- Carries the hoist's gearmotor on a hollow cross beam at the top of the machine.
- Datum: centre of the beam's top face; X runs along the beam, parallel to the output shaft.
- Beam: 200 mm wide across X, wall 6 mm.
- Gearmotor: 123 kg, foot area 200 mm in X by 300 mm in Y and 25 mm thick. Holes for M16 at X ±75, Y ±125 mm.
- The output axis is 180 mm above the feet, and must come 202 mm above the beam's top. Shims of 0.5 to 4 mm lie under the feet.
- Peak torque about the output axis: 1.6 kNm.
- The motor is bolted down and released from above, with no access to the underside.
- 20 a year.

The motor's bolts lie 25 mm outside the beam's sides, and a 6 mm tube wall would be a poor thread anyway. So a plate is welded across the beam and takes the threads itself.

Heights fix its thickness: 202 less 180 leaves 22 mm, and 20 mm of plate keeps 2 mm for the shim, which can then be made thinner or thicker. An M16 x 45 bolt passes the 25 mm foot and the shim and has 18 mm in the plate.

The torque puts 1.6 kNm / 0.25 m = 6.4 kN on each row of bolts. At 25 mm from the beam that is 160 Nm on a section 220 x 20 mm, or 11 MPa. The outline, 220 x 310 mm, carries the whole foot. It is laser-cut from S235, which welds to the beam, and its four holes are tapped.

CAD program (FreeCAD, mm):

```python
"""Motor seat. The origin is in the middle of its thickness, 10 above the centre of the beam's top face; X runs along the beam."""

import FreeCAD as App
import Part
from FreeCAD import Vector

BOTH = (-1, 1)


def grid(dx, dy, x=0, y=0):
    """The corners of a rectangle about (x, y)."""
    return [(x + a * dx / 2, y + b * dy / 2) for a in BOTH for b in BOTH]


MOTOR_SEAT = 20
MOTOR_BOLTS = grid(150, 250)
GEARBOX_WIDTH = 200


def plate(width, height, thick, corner):
    """A flat plate about the XY plane."""
    box = Part.makeBox(width, height, thick, Vector(-width / 2, -height / 2, -thick / 2))
    upright = [e for e in box.Edges if e.BoundBox.ZLength > thick / 2]
    return box.makeFillet(corner, upright)


def holes(diameter, places, thick):
    """Through holes along Z."""
    return [Part.makeCylinder(diameter / 2, thick + 2, Vector(x, y, -thick / 2 - 1)) for x, y in places]


width = GEARBOX_WIDTH + 20
height = 310
thick = MOTOR_SEAT
corner = 10
hole = 16
places = MOTOR_BOLTS

piece = plate(width, height, thick, corner)
piece = piece.cut(holes(hole, places, thick))

result = piece
Part.show(result)
```
